This screw moves the rod of a 100 N actuator. Zero is the front face of its ball bearing; plus is toward the rod.

Behind zero: bearing, 4 mm bore, back to −4. Output gear, back to −10.3, with a D bore of 3.03 mm whose flat is 1.27 mm from the axis. An M2 nut, 1.6 thick, seats on the gear at −9.8. A bush of 1.6 mm bore lies from −13.35 to −12.05. The screw and gear must clamp the bearing's inner ring, 5.9 mm outside.

Ahead: a brass nut with a square right-hand thread, lead 1.2, 3.4 mm in the bore and 4.3 at the groove's bottom, groove 0.63 wide. Its thread is 3.9 mm long and starts between 0.8 and 30.8. A tube of 4.5 mm bore follows the nut.

Loads are 135 N both ways and 64 mNm, at up to 386 rpm, greased. 5,000 a year.

Bar of stainless 420, already quenched and tempered, is turned into one piece from thread to tail, so that thread and bearing seat share an axis.

The thread is 4.2 mm outside and 3.3 at the root, with grooves 0.6 mm wide. That leaves 0.03 mm of axial play in the nut. It is cut against a tailstock, hence the centre hole in the front end. That hole is a 60° cone, 1.6 mm at the mouth, with a 0.8 mm pilot, 1.8 deep in all. In a plain 90° cone a 60° tailstock centre would stand on its point; here it bears on the cone, and its point, 1.39 deep, hangs free in the pilot. Full thread runs past 34.7, where the nut ends at full travel, and a plain nose leads the nut on.

A collar, 5 mm across and 0.6 thick, bears on the inner ring and stops 0.2 mm short of the nut. The journal is 3.99 mm and only 3.7 long, so the gear's hub meets the ring before the step. The gear's seat has a flat for the torque.

Under a pull everything hangs on the M2 thread. Its 1.5 mm relief sees 135/1.77 = 76 MPa plus preload.

CAD program (build123d, mm):

```python
"""Lead screw. Origin on the collar's face, where the bearing sits.

Places named _X or _XS count from the rear of the actuator's case instead.
"""

from build123d import *

GAP = 0.1                       # from the journal's step to the flat
CASE_X = 15.5
FIRST_GEAR_X, LEVEL = 11.8, 1.5                 # front face of the first gear; each stage lies one level further back
OUTPUT_W = 1.4
LEAD, SCREW_MAJOR, SCREW_MINOR = 1.2, 4.2, 3.3
SCREW_GROOVE = 0.6
SCREW_CORE = 3.26                               # run-out and nose, just under the thread's root
COLLAR_D, COLLAR_L, RUN_OUT_L, SCREW_FRONT_L = 5, 0.6, 1.2, 36.3
NOSE_L, NOSE_CHAMFER = 0.9, 0.3                 # a plain nose leads the thread into the nut
RETAINER_T = 0.8
JOURNAL_D, JOURNAL_L, GEAR_SEAT_D, FLAT = 3.99, 3.7, 2.99, 1.26     # FLAT: from the axis
CENTRE_D, CENTRE_PILOT_D, CENTRE_L = 1.6, 0.8, 1.8      # 60° centre hole in the front end; the pilot clears the centre's point
UNDERCUT = (0.5, 0.1)                           # width and depth, at the collar
TAIL_THREAD_D = 2
TAIL_RELIEF_L = 1.1
NUT_POCKET_L = 0.5
TAIL_D, TAIL_X, TAIL_L = 1.5, 1.65, 1.3
GEAR_XS = [FIRST_GEAR_X - k * LEVEL for k in range(5)]      # front faces of the five wheels
RETAINER_X = CASE_X - RETAINER_T
OUTPUT_X = GEAR_XS[4] - OUTPUT_W
TAIL_END, TAIL_SHOULDER, NUT_SEAT = (x - RETAINER_X for x in (TAIL_X, TAIL_X + TAIL_L, OUTPUT_X + NUT_POCKET_L))       # from the screw's collar
FLAT_END = -JOURNAL_L - GAP


def span(u, v, r=0, mode=Mode.ADD):
    """Rectangle between two pairs of limits in the open sketch."""
    with Locations((sum(u) / 2, sum(v) / 2)):
        size = abs(u[1] - u[0]), abs(v[1] - v[0])
        return RectangleRounded(*size, r, mode=mode) if r else Rectangle(*size, mode=mode)


def block(x, y, z, mode=Mode.ADD):
    """Box between three pairs of limits in the open part."""
    with Locations((sum(x) / 2, sum(y) / 2, sum(z) / 2)):
        return Box(abs(x[1] - x[0]), abs(y[1] - y[0]), abs(z[1] - z[0]), mode=mode)


def both(y):
    return -y, y


def thread_turn(diameters, width):
    """One right-hand turn of a square groove, centred on z = 0 at +X."""
    with BuildPart() as turn:
        with BuildLine() as path:
            Helix(LEAD, LEAD, sum(diameters) / 4)
        with BuildSketch(Plane.XZ):
            span([d / 2 for d in diameters], both(width / 2))
        sweep(path=path.line, is_frenet=True)
    return turn.part


def turned(points):
    """Half section (radius, z) of a round piece, ready to revolve about Z."""
    with BuildSketch(Plane.XZ) as section:
        Polygon(*points, align=None)
    return section.sketch


major, core, collar, journal, seat = SCREW_MAJOR / 2, SCREW_CORE / 2, COLLAR_D / 2, JOURNAL_D / 2, GEAR_SEAT_D / 2
tail, thread, relief = TAIL_D / 2, TAIL_THREAD_D / 2, NUT_SEAT + TAIL_RELIEF_L
start, end = COLLAR_L + RUN_OUT_L, SCREW_FRONT_L - NOSE_L
with BuildPart() as screw:
    revolve(turned([(0, 0), (major, 0), (major, end - start - major + core), (core, end - start), (0, end - start)]), Axis.Z)
    with Locations(*[(0, 0, k * LEAD - start) for k in range(round(SCREW_FRONT_L / LEAD) + 1)]):
        add(thread_turn((SCREW_MINOR, SCREW_MAJOR + 0.4), SCREW_GROOVE), mode=Mode.SUBTRACT)
with BuildPart() as shaft:
    revolve(turned([(0, TAIL_END), (tail - 0.15, TAIL_END), (tail, TAIL_END + 0.15), (tail, TAIL_SHOULDER), (thread, TAIL_SHOULDER + thread - tail), (thread, NUT_SEAT),
                    (tail, NUT_SEAT), (tail, relief), (seat - 0.2, relief), (seat, relief + 0.2), (seat, -JOURNAL_L), (journal - 0.3, -JOURNAL_L), (journal, 0.3 - JOURNAL_L),
                    (journal, -UNDERCUT[0]), (journal - UNDERCUT[1], -UNDERCUT[0]), (journal - UNDERCUT[1], 0), (collar, 0), (collar, COLLAR_L), (core, COLLAR_L), (core, start), (0, start)]), Axis.Z)
    with Locations((0, 0, start)):
        add(screw.part)
    revolve(turned([(0, end), (core, end), (core, SCREW_FRONT_L - NOSE_CHAMFER), (core - NOSE_CHAMFER, SCREW_FRONT_L), (0, SCREW_FRONT_L)]), Axis.Z)
    # The centre hole runs through the nose into the thread's core
    mouth, pilot, floor = CENTRE_D / 2, CENTRE_PILOT_D / 2, SCREW_FRONT_L - CENTRE_L
    revolve(turned([(0, floor), (pilot, floor + 0.3 * CENTRE_PILOT_D), (pilot, SCREW_FRONT_L - (mouth - pilot) * 3**0.5), (mouth, SCREW_FRONT_L), (0, SCREW_FRONT_L)]), Axis.Z, mode=Mode.SUBTRACT)
    block((FLAT, major), both(major), (NUT_SEAT, FLAT_END), Mode.SUBTRACT)

result = shaft.part
```
